- The bearing journal of a lead screw: it joins the screw to a motor coupling and passes the thrust to two bearings. Datum: front face of the bearing pair, z = 0, motor toward +z.
- Lead screw: M6 x 1 end, arriving from −z, with a locking nut 10 across flats that needs a square face.
- Bearings: bore 10 mm, 12 mm wide together; inner rings 14 mm outside. The part ahead of them turns in an 18.5 mm hole and, over the last 0.2 mm before them, in a shim ring of 16 mm bore.
- Ring nut behind the bearings: M10 x 1, from z 12 to 16, tightened to 5 N m.
- Motor coupling: hub bore 6.35 mm, from z 16.2 to 22.8, with an M4 set screw. The motor's shaft ends at z 23.9.
- Load: 800 N either way, 0.9 N m, up to 300 rpm.
- Damp. 150 needed a year.

Every diameter has to run true to the bearing seat, so I turn the whole journal from 303 stainless, which machines well and stands the damp.

From the front, a 13 mm shoulder 2 mm thick backs the inner rings without reaching past their 14 mm. The seat is 10.01 mm, a light press. The M10 x 1 thread follows, and the bearings pass over it. A 6.34 mm stub, 6.3 mm long, enters the coupling's hub and stops 1.4 mm short of the motor's shaft. It has a flat 0.5 mm deep for the set screw.

The lead screw enters an M6 thread 12 mm deep, and its nut locks on the shoulder's face. The weakest section is where the 5 mm core hole runs under the M10 thread: about 41 mm². The ring nut's 5 N m stretches it with about 2500 N (5 N m / (0.2 x 10 mm)); with the 800 N on top, 3300 N gives 80 MPa, under half of the 190 MPa at which 303 may start to yield.

The model, in OpenSCAD:

```openscad
/*
Coupling. The lead screw's journal: a shoulder, a seat for both bearings, M10 x 1 for the preload nut, and a stub for the Oldham coupling.

The origin lies 2.5 mm ahead of the bearing pair's front face, so each z here is the brief's z plus 2.5.
*/

$fn = 96;
eps = 0.01;

CORE = 5;
LEAD_IN = 0.5;
LEAD = 1;
STEP_SHAFT = 6.35;
SHAFT_FLAT = 0.5;
MOUNT_SHOULDER = 2.3;
THRUST_BORE = 10;
THRUST_ABUTMENT = 13;
SHIM_T = 0.2;
THRUST_Z = MOUNT_SHOULDER + SHIM_T;
THRUST_SEAT = THRUST_BORE + 0.01;
COUPLING_Z = [0.5, 25];
COUPLING_THREAD = [13.3, 18.7];
COUPLING_TAPPED = 12.5;
SCREW_D = 6;

// A box between two values on each axis.
module block(x, y, z) {
    translate([min(x), min(y), min(z)])
        cube([abs(x[1] - x[0]), abs(y[1] - y[0]), abs(z[1] - z[0])]);
}

// Revolves an outline of [diameter, z] about z.
module turned(corners) {
    rotate_extrude()
        polygon([for (c = corners) [c[0] / 2, c[1]]]);
}

// A rising run of an outline along a shaft, with its ends chamfered.
function outside(d, z0, z1, c0 = LEAD_IN, c1 = LEAD_IN) = [
    if (c0 > 0) [d - 2 * c0, z0],
    [d, z0 + c0],
    [d, z1 - c1],
    if (c1 > 0) [d - 2 * c1, z1]
];

// A falling run of an outline along a bore, with its mouths chamfered.
function inside(d, z1, z0, c1 = LEAD_IN, c0 = LEAD_IN) = [
    if (c1 > 0) [d + 2 * c1, z1],
    [d, z1 - c1],
    [d, z0 + c0],
    if (c0 > 0) [d + 2 * c0, z0]
];

low = COUPLING_Z[0];
high = COUPLING_Z[1];
run_out = COUPLING_THREAD[0];
step = COUPLING_THREAD[1];
floor_z = COUPLING_TAPPED + 2 * LEAD;

difference() {
    turned(concat(
        outside(THRUST_ABUTMENT, low, THRUST_Z, 0.3, 0),
        [[THRUST_SEAT, THRUST_Z], [THRUST_SEAT, run_out - 1]],
        outside(THRUST_BORE, run_out - LEAD_IN, step, 0),
        outside(STEP_SHAFT - 0.01, step, high, 0, 0.3),
        [[0, high], [0, floor_z], [CORE, floor_z], [CORE, COUPLING_TAPPED]],
        inside(SCREW_D, COUPLING_TAPPED, low, 0, 0.2)
    ));
    block([STEP_SHAFT / 2 - SHAFT_FLAT, STEP_SHAFT], [-STEP_SHAFT, STEP_SHAFT], [step + 1, high + eps]);
}
```
